The launch frame of a small drone is open at the front so that the aircraft's belly can pass. On each side a short arm points inward from a corner elbow and carries the rest for one rail. Design that arm; 200 are needed a year.

Measured inward from the spigot's shoulder at the elbow:
- The elbow is 25 mm outside and 22 mm inside. The arm continues it in line.
- The spigot, 21.7 mm across, enters the arm by 30 mm and is bonded.
- The rail rest has a 25.2 mm bore, covers the first 21 mm of the arm and is bonded to it.
- A ribbed plug for a 22 mm bore closes the free end. It enters by 12 mm, and its head is 3 mm thick.
- Arm and plug must end within 65 mm, to leave the belly's way free.
- The rest presses down with up to 60 N, 10 mm from the shoulder.
- Used outdoors, often on wet ground.

Elbow and spigot settle the section: a tube of 25 × 1.5 mm, which is a stock size. Only the length is open. Spigot and plug meet inside the bore, so it cannot be less than 30 + 12 = 42 mm. I take 47 mm, which keeps them 5 mm apart and ends, with the plug's head, at 50 mm of the 65 allowed.

Strength decides nothing here. The moment is 60 N × 10 mm = 600 N mm, and over a section modulus of 614 mm³ that is 1 MPa. Aluminium 6061-T6 keeps it light. It is sawn to length and powder coated against the weather, with the bore and the first 21 mm of the outside masked. There the glue needs bare metal, and a coat of 0.06 to 0.1 mm would take most or all of the 0.1 mm that the rest's bore leaves for it all round. For the same reason the rest could jam on the coated free end, so it is slid on over the masked end, before the arm is bonded to the spigot. It has no holes, since rest and spigot are both bonded.

CAD program (OpenSCAD, mm):

```openscad
// Stub.

$fn = 96;

TUBE_D = 25;
TUBE_WALL = 1.5;
ELBOW_LEG = 54;
SPIGOT_SHOULDER = 1;
TUBE_FROM = ELBOW_LEG + SPIGOT_SHOULDER;
DIAGONAL_Y = 245;
STUB_Y = 143;
STUB_LENGTH = DIAGONAL_Y - TUBE_FROM - STUB_Y;
eps = 0.01;

module tube(d, wall, length) {
    difference() {
        cylinder(d = d, h = length);
        translate([0, 0, -eps])
            cylinder(d = d - 2 * wall, h = length + 2 * eps);
    }
}

tube(TUBE_D, TUBE_WALL, STUB_LENGTH);
```
